Enamelled wire at up to 325 V lies in the slots of a laminated steel stator, and something must keep it off the iron. Each slot runs through a 76 mm stack between parallel teeth; it is 3.4 mm wide at 18.8 mm from the axis and 7.15 mm at its bottom, 29.5 mm out, where the corners have a 0.65 mm radius. The mouth is 2 mm wide, and stacking may shift each wall by 0.12 mm. The wire, 27 turns of 0.95 mm, is laid in through the mouth, and a closing strip then slides in from the end, filling the slot to a radius of 19.42 mm. The winding may reach 150 °C and is varnished; 7,200 pieces are needed a year.

The insulation must go in before the wire and still end up all round it. A single piece of PET film, in a class F polyester grade for the 150 °C winding, is cut and hot folded to the slot's shape, with two creased lips at the top.

The lips spring aside while the wire is laid in. They then fold over the coil, each reaching 1 mm past the middle, so they lap by 2 mm and no wire faces the mouth bare. The closing strip slides over them.

The film is 0.25 mm thick and stands 0.12 mm off the nominal walls, so uneven sheets do not scrape it; varnish fills that space. About 43 mm² is left for 19 mm² of copper, a fill of 45%. At 81 mm long, it stands 2.5 mm out of the stack at each end, which keeps the wire off the sharp edge of the iron.

The model, in CadQuery:

```python
"""Small slot liner."""

import math
import cadquery as cq

SLOTS = 18
TOOTH_TIP, SLOT_CORNER_R = 1.3, 0.65
LINER_T, WEDGE_T, CUFF = 0.25, 0.5, 2.5
LIP_GAP = 0.03  # between the two lips of a liner, filled by the varnish
STAGGER = 0.12  # allowed on each wall of a slot for the stacking, and filled by the varnish

# Stator and rotor
bore_d = 35
stack_l = 76
tooth_w, slot_bottom = 3.2, 29.5

slot_top = bore_d / 2 + TOOTH_TIP
liner_top = slot_top + STAGGER + WEDGE_T
coil_top = liner_top + 2 * LINER_T + LIP_GAP


def slot_half(x, inset=0):
    """Half the slot's width at x from the axis, between parallel teeth."""
    half = math.pi / SLOTS
    return x * math.tan(half) - (tooth_w / 2 + inset) / math.cos(half)


def liner_lip():
    """How far each lip reaches past the middle of the slot."""
    return round(slot_half(liner_top, STAGGER) - SLOT_CORNER_R, 1)


def liner_face(depth):
    """One face of the film, from the tip of the outer lip round the slot to the tip of the inner one."""
    inset, r = STAGGER + depth, SLOT_CORNER_R - STAGGER - depth
    outer, inner, bottom = liner_top + depth, coil_top - LINER_T + depth, slot_bottom - inset
    return [(outer, liner_lip()), (outer, -slot_half(outer, inset), r), (bottom, -slot_half(bottom, inset), r),
            (bottom, slot_half(bottom, inset), r), (inner, slot_half(inner, inset), r), (inner, -liner_lip())]


def make_liner():
    """Closed round the coil: its two creased lips spring aside for the wire, and then lap one over the other under the wedge."""
    corners = liner_face(0) + liner_face(LINER_T)[::-1]
    length = stack_l + 2 * CUFF
    liner = cq.Workplane("XY").polyline([c[:2] for c in corners]).close().extrude(length)
    for x, y, *radius in corners:
        if radius:
            liner = liner.edges(cq.selectors.NearestToPointSelector((x, y, length / 2))).fillet(radius[0])
    return liner


result = make_liner()
```
